Sliding front door for a surface grinder, pushed by hand many times a shift. It keeps in spray and must face a loose 2.7 kg wheel segment at 17.5 m/s.

The hood travels with the table. Measure right from the hood's left face with the table run in, up from the rail's top edge and back from the rail's rear face. The opening runs from 40 to 663. The highest workpiece reaches 305 up. Two rollers on the rail, at 60 and 455 with the door shut, carry the door with its front face 34 back. It opens 590 to the right.

A fixed guide bar, 6 mm thick, catches the lower edge if a blow tips the door. Its front face is 38 back and its top 36 below the rail's edge. It runs from 100 to 1,265. Under the door's face the sloping rail sheet lies 74 below the edge. Screw heads on the hood, at the door's left end, come forward to 93 back. Yearly need: 40.

The door covers a 623 mm opening and overlaps it by 25 mm at the left and 32 mm at the right, which makes 680 mm. It is 493 mm high. The lower edge hangs 56 mm below the rail's top, so 20 mm of it stands in front of the guide bar, 1 mm away. A blow from inside pushes the top outward and the lower edge back against that bar. The upper edge is 132 mm above the highest workpiece.

The left edge is bent back 58 mm. This stiffens the sheet and narrows the gap toward the hood, and it stops 1 mm short of the screw heads. As the door opens, this flange would run into the guide bar, so its lower corner is notched 23 mm high, which clears the bar by 3 mm.

Laser-cut and bent S235 needs no special tool at 40 a year, and roller brackets and handle can be welded on. At 3 mm the sheet weighs 8.4 kg, light enough to slide by hand. The segment carries ½ x 2.7 x 17.5² = 410 J, so containment has to be tested.

The part in CadQuery (millimetres):

```python
"""Door. The origin is the lower left front corner of its outline: with the door shut, 15 right of the hood's left face,
34 behind the rail's rear face and 56 below the rail's top edge. x runs right, y back and z up."""

import cadquery as cq

SHEET = 3  # open edges are dressed 0.3 by hand before painting, and drawn sharp
DOOR_W = 680
DOOR_H = 493
DOOR_NOTCH = 23
BEND = 12  # inside radius

door = (
    cq.Workplane("XY")
    .moveTo(0, 58)
    .lineTo(0, SHEET + BEND)
    .tangentArcPoint((SHEET + BEND, 0), relative=False)
    .lineTo(DOOR_W, 0)
    .lineTo(DOOR_W, SHEET)
    .lineTo(SHEET + BEND, SHEET)
    .tangentArcPoint((SHEET, SHEET + BEND), relative=False)
    .lineTo(SHEET, 58)
    .close()
    .extrude(DOOR_H)
)
door = door.cut(cq.Workplane("XY").box(18, 58, DOOR_NOTCH, centered=False))  # passes the guide

result = door
```
